The arm takes weld current from a cable to one electrode pin: 5 kA for 10 ms. 60 a year.

The datum is the plane midway between the two poles, at the height of the mounting screw and on the pin's axis. The opposite pole's arm comes to 0.4 mm from that plane. The pin is 3 mm across, vertical, 2.5 mm to the right, with its tip 44.8 mm down. In contact, the fixture's surface is 39.8 mm down.

In front, a clamp squeezes the pin with M3 screws 7.7 mm to the right, at 0 and 18 mm down. Behind, the lower end of an insulator is recessed 1 mm, up to an edge 8 mm above the datum; the recess has its floor 19 mm back, and one M5 screw 22 mm to the right. The cable lug needs an M8 thread from the right, 12.5 mm back. Cooling air enters and leaves by M4 fittings above and below. The pin pushes up with 92 N at most.

I mill the arm from brass C360. It conducts less than copper but taps cleanly, and the section makes up for it. The body is 16 mm high and 19 mm deep. Over the 37 mm from lug to pin that is about 8 microohms, so a full pulse leaves only 2 J in it.

The body's top lies against the edge of the insulator's recess, 8 mm up. That edge takes the 92 N and stops the pin's push from turning the arm on its single M5 screw.

A leg 8 mm thick follows the pin down to 35 mm, 4.8 mm above the fixture, so only 9.8 mm of pin is unsupported. It narrows from 14.6 to 5.1 mm to leave a view of the tips. A half-round groove in its front seats the pin.

The inner face stops 0.4 mm short of the middle plane, which leaves 0.8 mm of air to the other pole. The air passage is one vertical M4 hole near the lug. Contact faces stay bare.

CAD program (build123d, mm):

```python
"""Right arm."""

from functools import cache
from build123d import *

LEFT = (-1, 0, 0)
BACK = (0, 1, 0)
DOWN = (0, 0, -1)
PITCH = {2: 0.4, 3: 0.5, 4: 0.7, 5: 0.8, 8: 1.25, 12: 1.75}
CLEAR = {2: 2.4, 3: 3.4, 4: 4.5, 5: 5.5}
HEAD_Y = 203
MINI_H = 13
INSULATOR_T = 12
REBATE = 1
INSULATOR_Y = HEAD_Y - MINI_H - INSULATOR_T
ARM_H = 16
ARM_W = 39.5
ARM_GAP = 0.4
ARM_SCREW_X = 22
NOSE_T = 8
PIN_X = 2.5
PIN_Y = 160
PIN_D = 3
ARM_T = INSULATOR_Y + REBATE - PIN_Y
JAW_W = 15
JAW_TIP_W = 5.5
JAW_DROP = 35
JAW_HOLES = [(7.7, 0), (7.7, -18)]
LUG_Y = 12.5
COOLING_AT = (35, 4.5)
ON_END = (Align.CENTER, Align.CENTER, Align.MIN)
CUT = Mode.SUBTRACT


def slab(xs, ys, zs, mode=Mode.ADD):
    """A box; each size is (from, to), or a length that is centred."""
    spans = [s if isinstance(s, tuple) else (-s / 2, s / 2) for s in (xs, ys, zs)]
    with Locations(tuple((a + b) / 2 for a, b in spans)):
        Box(*(abs(b - a) for a, b in spans), mode=mode)


def boss(feet, way, d, length, mode=Mode.ADD):
    with Locations(*[Plane(p, z_dir=way) for p in feet]):
        Cylinder(d / 2, length, align=ON_END, mode=mode)


def drill(mouths, way, d, depth):
    boss(mouths, way, d, depth, CUT)


def tap(mouths, way, m, depth, through=False):
    drill(mouths, way, m, depth)
    if not through:
        drill(mouths, way, round(m - PITCH[m], 1), depth + 2 * PITCH[m])


@cache
def make_right_arm():
    """Origin: between the pins, at the height of its screws."""
    with BuildPart() as p:
        with BuildSketch(Plane.XZ) as outline:
            Polygon((ARM_GAP, -JAW_DROP), (JAW_TIP_W, -JAW_DROP), (JAW_W, -ARM_H / 2), (ARM_W, -ARM_H / 2), (ARM_W, ARM_H / 2), (ARM_GAP, ARM_H / 2), align=None)
            fillet(outline.vertices().sort_by_distance((JAW_W, -ARM_H / 2))[0], 4.2)
        extrude(amount=-ARM_T)
        slab((0, ARM_W), (NOSE_T, ARM_T), (-JAW_DROP, -ARM_H / 2), CUT)
        drill([(PIN_X, 0, ARM_H / 2)], DOWN, PIN_D, ARM_H + JAW_DROP)
        tap([(JAW_HOLES[0][0], 0, JAW_HOLES[0][1])], BACK, 3, NOSE_T)
        tap([(JAW_HOLES[1][0], 0, JAW_HOLES[1][1])], BACK, 3, NOSE_T, True)
        drill([(ARM_SCREW_X, 0, 0)], BACK, CLEAR[5], ARM_T)
        tap([(ARM_W, LUG_Y, 0)], LEFT, 8, 10.4)
        tap([(*COOLING_AT, ARM_H / 2)], DOWN, 4, ARM_H, True)  # cooling air passes from the nipple to the muffler
    return p.part


result = make_right_arm()
```
